The end plate of a robot's gripper box takes the whole weight of box, jaws and casting into the tool mount. The tool axis is the datum. Against the plate's outer face lies a block of 300 × 230 mm with six M12 screws evenly spaced on a 190 mm circle, one of them straight in front of the axis and one straight behind it. The box's side walls stand 383 mm to either side; its working face is 138 mm in front of the axis. A flat back sheet begins 175 mm behind the axis at the plate's outer face and slopes inward at 11.3 degrees. The load is 3.5 kN, acting 350 mm beyond the plate in any direction. Grit and sparks are about, and the plate must be easy to join to its neighbours. 400 are required a year.

The moment at the plate is 3.5 kN × 0.35 m = 1.2 kNm. It enters through a small block and leaves through the box's walls, so the plate must resist bending in between. A flat piece of S235 does this and welds well.

At 15 mm thick, a 309 mm wide section has 309 × 15² / 6 = 11,600 mm³. Half the moment goes to each side and gives about 53 MPa. Each screw sees about 4 kN from the moment, little for M12.

The plate is 766 mm wide and fits between the side walls. It reaches to the working face in front, but stops 171 mm behind the axis, 4 mm short of where the back sheet starts. Over 15 mm of thickness the sheet moves in by 3 mm, so a square-cut edge stays clear and no bevel is needed.

Laser cutting gives the outline; the six 13.5 mm holes are drilled. Paint follows after welding.

CAD program (build123d, mm):

```python
"""Box top."""

import math
from dataclasses import dataclass
from build123d import *

DRAFT = 1.5
CLEAR = {3: 3.4, 4: 4.5, 5: 5.5, 6: 6.6, 8: 9, 10: 11, 12: 13.5, 16: 17.5, 20: 22, 24: 26}  # ISO 273
CLAMP_SINK = 10
POINT = 0.3  # of a twist drill, in diameters
CENTRE = ((0, 0),)


def spot(way, level, at=(0, 0)):
    """A point by its level along an axis and its two other coordinates, in the order x, y, z."""
    u, v = at
    return Vector({"X": (level, u, v), "Y": (u, level, v), "Z": (u, v, level)}[way[-1]])


def sign(way):
    return -1 if way[0] == "-" else 1


def seat(way, level, at=(0, 0), turn=0):
    """The place of something that stands on that level with its own z along way."""
    return Location(Plane(spot(way, level, at), spot(way, 0, (1, 0)), spot(way, sign(way)))) * Rot(0, 0, turn)


def polar(radius, angle, centre=(0, 0)):
    return (centre[0] + radius * math.cos(math.radians(angle)), centre[1] + radius * math.sin(math.radians(angle)))


def bolt_circle(diameter, count, centre=(0, 0)):
    return [polar(diameter / 2, (k + 0.5) * 360 / count, centre) for k in range(count)]


def heading(a, b):
    return math.degrees(math.atan2(b[1] - a[1], b[0] - a[0]))


def belt(circles, inset=0):
    """The outline that a belt takes anticlockwise round circles (u, v, radius); a negative radius is a hollow."""
    circles = [(u, v, r - inset) for u, v, r in circles]
    if len(circles) == 1:
        return Pos(*circles[0][:2]) * Face(Wire.make_circle(circles[0][2]))
    spans = list(zip(circles, circles[1:] + circles[:1]))
    normals = [heading(a, b) - math.degrees(math.acos((a[2] - b[2]) / math.dist(a[:2], b[:2]))) for a, b in spans]
    edges = []
    for k, (a, b) in enumerate(spans):
        wrap = (normals[k] - normals[k - 1]) % 360 - (360 if a[2] < 0 else 0)
        edges.append(Edge.make_three_point_arc(*(polar(a[2], normals[k - 1] + wrap * f, a) for f in (0, 0.5, 1))))
        edges.append(Edge.make_line(polar(a[2], normals[k], a), polar(b[2], normals[k], b)))
    return Face(Wire(edges))


def pad(axis, start, end, circles, edge=0, draft=DRAFT, inset=0):
    """An outline drawn from one level to another with draft, its far edge rounded."""
    way = ("+" if end > start else "-") + axis
    place, high = seat(way, start), abs(end - start)
    if Plane(place).y_dir.dot(spot(way, 0, (0, 1))) < 0:
        circles = [(u, -v, r) for u, v, r in reversed(circles)]
    with BuildPart() as solid:
        if min(r for u, v, r in circles) > 0:
            extrude(belt(circles, inset), high, taper=draft)
        else:
            loft([belt(circles, inset), Pos(0, 0, high) * belt(circles, inset + high * math.tan(math.radians(draft)))], ruled=True)
        if edge:
            fillet(solid.faces().sort_by(Axis.Z)[-1].edges(), edge)
    return place * solid.part


def broken(profile):
    """A profile of (diameter, level) with the chamfers that its third numbers give."""
    points = []
    for k, (d, z, *size) in enumerate(profile):
        if not size:
            points.append((d, z))
            continue
        for other in (profile[k - 1], profile[(k + 1) % len(profile)]):
            share = size[0] / math.hypot((other[0] - d) / 2, other[1] - z)
            points.append((d + (other[0] - d) * share, z + (other[1] - z) * share))
    return points


def turned(profile, axis="Z", at=(0, 0), radii=False):
    """A profile of (diameter, level, corner) revolved; corners are chamfers, or radii on castings."""
    with BuildPart() as solid:
        with BuildSketch(Plane.XZ) as half:
            Polygon(*[(p[0] / 2, p[1]) for p in (profile if radii else broken(profile))], align=None)
            for d, z, *size in profile if radii else ():
                if size:
                    fillet(half.vertices().sort_by_distance((d / 2, z, 0))[0], size[0])
        revolve(axis=Axis.Z)
    return seat("+" + axis, 0, at) * solid.part


def ring(bore_d, outside, z0, z1):
    return turned([(bore_d, z0), (outside, z0), (outside, z1), (bore_d, z1)])


@dataclass
class Cut:
    """A machined feature. way is the side that it opens to; top and to are the levels of its mouth and floor."""
    kind: str
    name: str
    way: str
    top: float
    to: float
    d: float = 0
    at: tuple = CENTRE
    inner: float = 0  # the opening that is there already
    cored: bool = False
    lead: float = 0
    pitch: float = 0  # in a reamed hole, the stock for the reamer
    through: bool = False
    outline: tuple = ()

    @property
    def depth(self):
        return abs(self.top - self.to)

    @property
    def tap_drill(self):
        return round(self.d - self.pitch, 1)


def drill_point(d):
    """On mill and lathe, drills over 25 mm are flat."""
    return POINT * d if d <= 25 else 0


def holes(name, way, top, to, d, at, through=True):
    return Cut("hole", name, way, top, to, d, at, through=through)


def cutter(cut):
    """What one feature takes away, with its mouth on z = 0."""
    d, deep = cut.d, cut.depth
    if cut.kind == "bore" and cut.lead:
        return turned([(0, 0), (d + 2 * cut.lead, 0), (d, -cut.lead), (d, -deep), (0, -deep)])
    if cut.kind == "journal":
        return turned([(cut.inner - 2 * cut.lead, 0), (d, 0), (d, -deep), (cut.inner, -deep), (cut.inner, -cut.lead)])
    if cut.kind == "line_bore":
        return turned([(0, 0), (d, 0), (d, -deep), (0, -deep - POINT * d)])
    if cut.kind == "clamp" and cut.inner:
        cone = CLAMP_SINK + POINT * (cut.inner - d)
        return turned([(0, 0), (cut.inner, 0), (cut.inner, -CLAMP_SINK), (d, -cone), (d, cone - deep),
                       (cut.inner, CLAMP_SINK - deep), (cut.inner, -deep), (0, -deep)])
    if cut.kind == "ream" and not cut.through:
        return turned([(0, 0), (d, 0), (d, -deep), (cut.tap_drill, -deep), (0, -deep - drill_point(cut.tap_drill))])
    if cut.kind == "tap" and not cut.through:
        core, end = cut.tap_drill, -deep - 2 * cut.pitch
        return turned([(0, 0), (d, 0), (d, -deep), (core, -deep), (core, end), (0, end - drill_point(core))])
    if cut.kind == "hole" and not cut.through:
        return turned([(0, 0), (d, 0), (d, -deep), (0, -deep - drill_point(d))])
    return ring(cut.inner if cut.kind == "recess" else 0, d, -deep, 0)


def machine(cuts, places=(Location(),)):
    """Takes the features out of the part that is being built, one after another; holes are repeated at those places."""
    for cut in cuts:
        if cut.outline:
            tools = pad(cut.way[1], cut.to, cut.top, cut.outline, draft=0, inset=-2 if cut.kind == "rim" else 0)
        else:
            tool = cutter(cut)
            tools = [place * seat(cut.way, cut.top, at) * tool for place in places for at in cut.at]
        add(tools, mode=Mode.SUBTRACT, clean=False)


BOX_HALF = 395
BOX_FACE = 138
BOX_BACK = (-175, -21)
BOX_WALL = 12
BOX_LID = 15
BOX_INSIDE = BOX_HALF - BOX_WALL
RISER_SCREWS = bolt_circle(190, 6)
BOX_TOP_CUTS = [holes("screws", "+Z", BOX_LID, 0, CLEAR[12], RISER_SCREWS)]


def box_top_blank():
    with BuildSketch() as blank:
        with Locations((0, BOX_FACE)):
            Rectangle(2 * BOX_INSIDE, BOX_FACE - BOX_BACK[0] - 4, align=(Align.CENTER, Align.MAX))
    return blank.sketch


blank = box_top_blank()
with BuildPart() as plate:
    extrude(blank, BOX_LID)
    machine(BOX_TOP_CUTS)

result = plate.part
```
